Behind the piston of an air cylinder, one piece must lock the piston on its rod and also throttle the exhaust over at least the last 10 mm of travel, without a sudden jolt. From the piston's rear face, the rod's 7/16-20 thread stands out 14 mm; when the piston is on its stop, the chamber behind that face is 22.2 mm wide and 24 mm deep, and a floating rubber ring made for a 19.05 mm shaft, with a free lip of 18.55 mm, lies about 3 mm in. It has to be tightened from behind with a spanner, and 2,000 are needed a year.

Locking and cushioning both happen on the rod's axis, so a threaded sleeve does both. It is turned and tapped from free-cutting steel, with the hexagon milled afterwards.

The cushion diameter is 19.05 mm over a 19 mm length. The last 4 mm taper by 1 mm a side to 17.05 mm, which slips into the 18.55 mm lip and closes it gradually. Contact begins about 13 mm before the stop.

A hexagon 14.3 mm across flats and 4 mm long stands behind the taper. Its corners measure 16.5 mm, so it passes through the ring without touching the lip. Spanner flats on the cushion surface itself would leak.

The whole piece is 23 mm long and stops 1 mm short of the chamber's floor. The thread runs right through, and the rod fills 14 mm of it. Jammed against the piston with locking compound, the sleeve locks and seals the joint.

The model, in OpenSCAD:

```openscad
// Rear sleeve. It is jammed against the piston as its lock nut; locking compound seals both threads. Its hexagon stands ahead of the taper and inside the cushion ring's lip.

$fn = 96;

LEAD_IN = 0.4;  // chamfer on bores and shaft ends
ROD_THREAD = 11.112;
SLEEVE_D = 19.05;
SLEEVE_L = 19;
SLEEVE_TAPER = 1;
SLEEVE_TAPER_L = 4;
SLEEVE_HEX = 14.287;  // across flats
SLEEVE_HEX_L = 4;
eps = 0.01;

// It bears on the piston at z = 0; its tapered end enters the cushion ring.
module cushion_sleeve() {
    r = SLEEVE_D / 2;
    rotate_extrude()
        polygon([
            [0, 0],
            [r, 0],
            [r, SLEEVE_L - SLEEVE_TAPER_L],
            [r - SLEEVE_TAPER, SLEEVE_L],
            [0, SLEEVE_L]
        ]);
}

// A through bore of diameter d and length l, chamfered at both ends.
module bore(d, l) {
    r = d / 2;
    rotate_extrude()
        polygon([
            [0, -eps],
            [r + LEAD_IN + eps, -eps],
            [r, LEAD_IN],
            [r, l - LEAD_IN],
            [r + LEAD_IN + eps, l + eps],
            [0, l + eps]
        ]);
}

difference() {
    union() {
        cushion_sleeve();
        translate([0, 0, SLEEVE_L - LEAD_IN])
            cylinder(h = SLEEVE_HEX_L + LEAD_IN, r = SLEEVE_HEX / 2 / cos(30), $fn = 6);
    }
    bore(ROD_THREAD, SLEEVE_L + SLEEVE_HEX_L);
}
```
